- Shelf behind a moving gantry beam, for the tool axis's cable chain and its fixed cables.
- Datum: x back from the beam's rear face, y along the beam from its middle, top face up.
- Supports: four arms at y ±219 and ±777, with M5 threads at x 60 and 155.
- Chain: 142 mm wide, centred on x 116, rolls along the half with negative y to y −790. Its fixed end takes two M5 at y 0, 71 mm apart.
- Cable saddles: M5, 71 mm apart about x 116, at y 175 and 437.5.
- Connector clamp: M5 at x 72 and 160, y 660. Earth screw: M5 at (46, 720).
- Three parked transport locks: two M8 each, at x 30 and 50, y 150, 300 and 450.
- About 5 kg in all, at 8 m/s². 40 a year.

This is a long flat shelf with many threads, so it is cut by laser from 10 mm 6061 plate and then drilled and tapped in a jig. The thickness comes from the threads: an M5 gets two diameters of engagement right through, with no inserts or nuts. Over the longest gap between arms, 558 mm, 5 kg hardly bends it.

It is 193 mm wide. The chain's outer side runs at x 187, which leaves 6 mm of tray beyond it. At 1575 mm long it ends 10.5 mm past the outer arm screws and carries the chain for practically its whole roll.

Chain end and saddles share one grid of M5 threads: three columns 35.5 mm apart and 17 rows at 87.5 mm. The spare holes take cable ties. The arm screws are countersunk, so the chain rolls over them. The parked locks keep to the strip next to the beam, clear of the saddles.

CAD program (build123d, mm):

```python
"""Beam tray."""

import math
from typing import NamedTuple
from build123d import *

PITCH = {3: 0.5, 4: 0.7, 5: 0.8, 6: 1, 8: 1.25, 10: 1.5, 12: 1.75, 25: 1.5}
TAP_DRILL = {3: 2.5, 4: 3.3, 5: 4.2, 6: 5, 8: 6.8, 10: 8.5, 12: 10.2, 25: 23.5}
CLEARANCE = {3: 3.4, 4: 4.5, 5: 5.5, 6: 6.6, 8: 9, 10: 11, 12: 14}  # ISO 273 medium, but 14 for M12
COUNTERBORE = {3: 6.5, 5: 9.5, 6: 11, 8: 15, 10: 17.5, 12: 20}
FLAT_HEAD = {4: 9, 5: 11.2, 6: 13.4, 8: 17.9}  # ISO 10642
HEAD_SUNK = 0.2
DOWEL_L = 20
REAM_STOCK, REAM_RUNOUT = 0.2, 0.6
LEAD_IN = 0.5
DRILL_POINT = 118
BASE_L = 1575
GRID = 87.5
LOCK_SCREWS = 20
TRAY_T = 10
WIDE_TRAY, WIDE_LANE, WIDE_HOLES = 193, 116, 71
TRAY_ROWS = 17
TRAY_SCREW_X, TRAY_SCREW_Y = (60, 155), (-777, -219, 219, 777)
PLUG_SCREWS = 88
BEAM_PLUGS = (WIDE_LANE, 660)
LOCK_PARKS = [(40, y) for y in (150, 300, 450)]  # on the beam's tray
STRAP_X = -720
STRAP_TRAY = 46
NORMALS = {"+X": (1, 0, 0), "-X": (-1, 0, 0), "+Y": (0, 1, 0), "-Y": (0, -1, 0), "+Z": (0, 0, 1), "-Z": (0, 0, -1)}


def spaced(count, pitch, middle=0):
    return [middle + (k - (count - 1) / 2) * pitch for k in range(count)]


def grid(xs, ys):
    return [(x, y) for x in xs for y in ys]


def oblong(x0, x1, y0, y1, radius=0):
    return [(x0, y0, radius), (x1, y0, radius), (x1, y1, radius), (x0, y1, radius)]


def outline(corners):
    """A sketch through corners (x, y, radius), counterclockwise."""
    with BuildSketch(mode=Mode.PRIVATE) as sketch:
        Polygon(*[corner[:2] for corner in corners], align=None)
        for x, y, radius in corners:
            if radius:
                fillet(sketch.vertices().sort_by_distance((x, y, 0))[0], radius)
    return sketch.sketch


def turned(section):
    """A solid of revolution about z through points (radius, z)."""
    with BuildPart(mode=Mode.PRIVATE) as body:
        with BuildSketch(Plane.XZ):
            Polygon(*section, align=None)
        revolve(axis=Axis.Z)
    return body.part


class Holes(NamedTuple):
    """Like holes in one face. Points are the two coordinates that lie in the face, in the order x, y, z."""
    kind: str  # tapped, clearance or reamed
    size: float
    face: str
    level: float
    points: list
    depth: float
    through: bool = False
    counterbore: float = 0
    countersunk: bool = False

    @property
    def mouths(self):
        k = "XYZ".index(self.face[1])
        return [(*point[:k], self.level, *point[k:]) for point in self.points]

    @property
    def drill(self):
        if self.kind == "reamed":
            return round(self.size - REAM_STOCK, 1)
        return (TAP_DRILL if self.kind == "tapped" else CLEARANCE)[self.size]

    @property
    def drill_depth(self):
        if self.through:
            return self.depth
        return self.depth + (3 * PITCH[self.size] if self.kind == "tapped" else REAM_RUNOUT)

    @property
    def point(self):
        return self.drill / 2 / math.tan(math.radians(DRILL_POINT / 2))

    @property
    def mouth(self):
        """Diameter of the countersink or lead-in, if there is one."""
        if self.countersunk:
            return FLAT_HEAD[self.size] + 2 * HEAD_SUNK
        return self.size + 2 * LEAD_IN if self.kind == "reamed" else 0

    def section(self):
        r = (self.drill if self.kind == "clearance" else self.size) / 2
        if self.counterbore:
            wide = COUNTERBORE[self.size] / 2
            top = [(wide, 0), (wide, -self.counterbore), (r, -self.counterbore)]
        elif self.mouth:
            top = [(self.mouth / 2, 0), (r, r - self.mouth / 2)]
        else:
            top = [(r, 0)]
        if self.through:
            return [(0, 0), *top, (r, -self.depth), (0, -self.depth)]
        core = self.drill / 2
        return [(0, 0), *top, (r, -self.depth), (core, -self.depth), (core, -self.drill_depth), (0, -self.drill_depth - self.point)]

    def places(self, below=0):
        return [Plane(origin=mouth, z_dir=NORMALS[self.face]).location * Pos(0, 0, -below) for mouth in self.mouths]

    def seats(self, *frames):
        """Where the screws or dowels of these holes sit, for a piece at each of the frames."""
        below = DOWEL_L / 2 if self.kind == "reamed" else self.counterbore or HEAD_SUNK * self.countersunk
        return [frame * place for frame in frames for place in self.places(below)]


def tapped(size, face, level, points, depth, through=False):
    return Holes("tapped", size, face, level, points, depth, through)


def clearance(size, face, level, points, depth, counterbore=0, countersunk=False):
    return Holes("clearance", size, face, level, points, depth, True, counterbore, countersunk)


def drill(*patterns):
    for holes in patterns:
        cutter = turned(holes.section())
        with Locations(*holes.places()):
            add(cutter, mode=Mode.SUBTRACT)


def plug_taps(face, level, centres, depth, through=True):
    """For plug clamps that lie along x."""
    return tapped(5, face, level, [(x + step, y) for x, y in centres for step in spaced(2, PLUG_SCREWS)], depth, through)


TRAY_YS = spaced(TRAY_ROWS, GRID)
TRAY_SCREWS = clearance(5, "+Z", TRAY_T, [(x, y) for y in TRAY_SCREW_Y for x in TRAY_SCREW_X], TRAY_T, countersunk=True)
WIDE_GRID = tapped(5, "+Z", TRAY_T, grid(spaced(3, WIDE_HOLES / 2, WIDE_LANE), TRAY_YS), TRAY_T, through=True)
BEAM_TRAY_PLAN = oblong(0, WIDE_TRAY, -BASE_L / 2, BASE_L / 2, 3)
BEAM_TRAY_HOLES = [TRAY_SCREWS, WIDE_GRID, plug_taps("+Z", TRAY_T, [BEAM_PLUGS], TRAY_T), tapped(5, "+Z", TRAY_T, [(STRAP_TRAY, -STRAP_X)], TRAY_T, through=True),
                   tapped(8, "+Z", TRAY_T, [(x + step, y) for x, y in LOCK_PARKS for step in spaced(2, LOCK_SCREWS)], TRAY_T, through=True)]

with BuildPart() as tray:
    with BuildSketch():
        add(outline(BEAM_TRAY_PLAN))
    extrude(amount=TRAY_T)
    drill(*BEAM_TRAY_HOLES)

result = tray.part
```
